- Needed: a caster wheel for a toy robot, 200,000 a year, with its own axle so that a child has no loose pin to fit.
- The axle's centre runs 7.2 mm above the floor.
- It turns in a plastic fork. At the axle the cheeks are 11.8 mm apart inside and 15 mm outside, with 5.7 mm openings that hold the axle from above. Each cheek leans inward by 3 degrees as it rises.
- Outside each cheek a cradle holds the axle from below. The cradles end 18.8 mm apart.
- The wheel is pushed in from below; the axle's ends ride up 30-degree ramps and spread the cheeks.
- Load about 0.6 N, slow rolling on tables and hard floors, no lubrication.
- It should be see-through and brightly coloured.

The axle height fixes the diameter: 14.4 mm. Wheel and axle are one moulding in PC, which is clear, tough and can be tinted.

The axle is 5.4 mm thick, 0.3 less than its openings, and 17.8 mm long. Each end thus reaches 1.4 mm past the cheek into its cradle and stays inside the cradle's outer face. The ends are chamfered by 0.6 mm to start on the ramps. The hub is 11.1 mm long, which leaves 0.35 mm at each cheek at axle height. At the hub's upper edge, 3.4 mm higher, the cheeks have leaned in by 0.18 mm, so the least gap is 0.17 mm a side: small, but clear.

Solid, the middle would be a thick lump that sinks as it cools. So each stub is bored from its end, leaving a wall of about 1.3 mm and 1.6 mm of plastic at the centre. The 8 mm wide rim is about 2 mm thick and stands on a 2.4 mm web.

The mould parts round the crown of the tread, from which everything tapers both ways, so no slide is needed. The tread's edges are rounded by 1.2 mm.

The model, in CadQuery:

```python
"""Wheel. Its axle lies along z."""

import math

import cadquery as cq

FORK_SPAN = 15
FORK_T = 1.6
WHEEL_D = 14.4
WHEEL_W = 8
AXLE_D = 5.4
AXLE_L = 17.8
AXLE_CHAMFER = 0.6

hub = FORK_SPAN / 2 - FORK_T - 0.35

# rounded outer corner of the tread
rim_r = 1.2
draft = math.atan2(0.1, WHEEL_W / 2)
setback = rim_r / math.tan((math.pi / 2 + draft) / 2)
corner_x = WHEEL_D / 2 - 0.1

wheel = (
    cq.Workplane("XZ")
    .moveTo(0, 0)
    .lineTo(WHEEL_D / 2, 0)
    .lineTo(corner_x + setback * math.sin(draft), WHEEL_W / 2 - setback * math.cos(draft))
    .tangentArcPoint((corner_x - setback, WHEEL_W / 2), relative=False)
    .lineTo(5.3, WHEEL_W / 2)
    .lineTo(5.2, 1.2)
    .lineTo(3.6, 1.2)
    .lineTo(3.4, hub)
    .lineTo(AXLE_D / 2, hub)
    .lineTo(AXLE_D / 2 - 0.05, AXLE_L / 2 - AXLE_CHAMFER)
    .lineTo(AXLE_D / 2 - 0.7, AXLE_L / 2)
    .lineTo(1.45, AXLE_L / 2)
    .lineTo(1.3, 0.8)
    .lineTo(0, 0.8)
    .close()
    .revolve(360, (0, 0, 0), (0, 1, 0))
    .mirror("XY", union=True)
)

result = wheel
```
